This is a folding blade for a drone rotor that turns anticlockwise, seen from above. Two of them must lift 243 N in hover at 1,970 rpm and 525 N at 2,900 rpm.

All lengths count from the blade's pivot, which is 42 mm from the rotor's shaft. The pivot is a steel pin of 11.96 mm; the blade turns on it between two plastic washers, 38 mm across and 16 mm apart. Neighbouring rotors are 1,534 mm apart and must not touch. Inside the blade lies a separate core of glass-filled nylon, at most 5.6 mm thick between its locating pips, 40 mm round at the pivot and reaching out to 550 mm. The blade must enclose it and bond to it.

At full speed the blade pulls on its pin with 8 kN. Rain, grit, chemicals, 0 to 40 °C. Plan for 4,000 a year.

With 660 mm from pivot to tip the rotor is 1,404 mm across, which leaves 130 mm to its neighbour. At 4,000 a year I mould the blade in PA6-GF30 over its core, in the same material so that they bond. In one shot the 16 mm eye would cool slowly and form voids; over the core, only about 5 mm remains on each side.

The eye is 44 mm across. Core and skin together carry 8,000 N / (32 x 16 mm²) = 16 MPa beside the pin.

The chord is widest, 99 mm (92 mm in plan), at 120 mm, and narrows to 18 mm at the tip. Pitch falls from 22° to 7°, as the outer blade meets the air faster. The section is deepest at a quarter of the chord, where the lift acts, which keeps the mass forward against flutter. I estimate flutter from 3,200 rpm, not far above top speed, so a spin test must confirm it.

The model, in build123d:

```python
"""Blade CCW."""

import functools
import math
from build123d import *

X = Vector(1, 0, 0)
Z = Vector(0, 0, 1)
SIDES = (-1, 1)
CUT = Mode.SUBTRACT


def tan(angle):
    return math.tan(math.radians(angle))


EYE_D = 44
EYE_T = 16
BLADE_PIN = 12
BLADE_ROWS = [(13, 34, 15, 0, 0), (45, 46, 14, 10, 0), (80, 70, 12.5, 21, -2), (120, 92, 11.5, 22, -3), (180, 90, 10.5, 17, 0), (250, 82, 9.5, 13, 1),
              (340, 72, 8.3, 11, 0), (450, 60, 6.7, 9, -2), (550, 48, 5, 8, -3), (620, 36, 3.5, 7, -4), (660, 18, 2, 7, -5)]  # span, width, depth, pitch, height
BLADE_SECTION = {0: 0, 0.04: 0.5, 0.12: 0.9, 0.25: 1, 0.42: 0.77, 0.6: 0.42, 0.8: 0.15, 1: 0}  # share of the depth, along the chord
BLADE_LAND = 0.9
CORE_ROWS, CORE_SKIN, CORE_T, CORE_EDGE, CORE_EYE, CORE_PIP, CORE_GATE = BLADE_ROWS[:9], 2.6, 5.6, 1.4, 40, 4, 0.5
BLADE_PANELS = (slice(0, 5), slice(4, 9), slice(8, 11))  # the rows of root, middle and tip


def boss(d, at, way, length, draft=0, mode=Mode.ADD):
    """A round boss or pocket that narrows by its draft."""
    plane = Plane(at, z_dir=way)
    add(Solid.make_cone(d / 2, d / 2 - length * tan(draft), length, plane) if draft else Solid.make_cylinder(d / 2, length, plane), mode=mode)


def blade_point(row, across, side):
    """A point of a section: across runs from 0 at the leading edge to 1, side is 1 above, -1 below and 0 on the camber line."""
    span, width, depth, pitch, height = row
    y, camber = width * (0.5 - across), 0.12 * width * across * (1 - across) * min(pitch / 8, 1)
    land = max(BLADE_LAND, 6 - span / 15)  # blunt at the root
    half = side and side * (land + (depth - land) * BLADE_SECTION[across]) / 2
    return Vector(span, y, height + y * tan(pitch) + camber + half)


@functools.cache
def blade_body():
    stations = list(BLADE_SECTION)
    with BuildPart() as blade:
        sections = []
        for row in BLADE_ROWS:
            upper, lower = ([blade_point(row, t, side) for t in stations] for side in (1, -1))
            with BuildLine(mode=Mode.PRIVATE) as aerofoil:
                add(Edge.make_spline(upper, parameters=stations))
                Line(upper[-1], lower[-1])
                add(Edge.make_spline(lower[::-1], parameters=[1 - t for t in stations[::-1]]))
                Line(lower[0], upper[0])
            sections.append(Face(aerofoil.wire()))
        for rows in BLADE_PANELS:
            loft(sections[rows])
        for s in SIDES:
            boss(EYE_D, (0, 0, 0), s * Z, EYE_T / 2, 1)
            boss(BLADE_PIN + 0.15, (0, 0, 0), s * Z, EYE_T / 2, -0.6, CUT)
    return blade.part


def core_line(row, side):
    """The corners of the core's section, above, below or on the camber line; it is wider in the blunt root."""
    corners = []
    for across in (0.04, 0.12, 0.25, 0.42, 0.8 if row[0] < 60 else 0.6):
        depth = (blade_point(row, across, 1) - blade_point(row, across, -1)).Z - 2 * CORE_SKIN
        corners.append(blade_point(row, across, 0) + Z * side * max(CORE_EDGE, min(CORE_T, depth)) / 2)
    return corners


@functools.cache
def blade_core():
    """It lies on the eye's pin, and pips hold it midway between the mould's halves."""
    with BuildPart() as core:
        loft([Face(Wire.make_polygon(core_line(row, 1) + core_line(row, -1)[::-1])) for row in CORE_ROWS], ruled=True)
        for s in SIDES:
            boss(CORE_EYE, (0, 0, 0), s * Z, CORE_T / 2, 2)
            for row in CORE_ROWS[3::2]:
                with BuildSketch(Plane(blade_point(row, 0.25, 0), X, s * Z)):
                    Rectangle(CORE_PIP, CORE_PIP)
                extrude(amount=row[2], taper=3)
        split(bisect_by=Plane.YZ.offset(CORE_GATE - CORE_EYE / 2))  # a flat for the gate
    return core.part


@functools.cache
def make_blade_ccw():
    with BuildPart() as blade:
        add(blade_body())
        add(blade_core(), mode=CUT)
    return blade.part


result = make_blade_ccw()
```
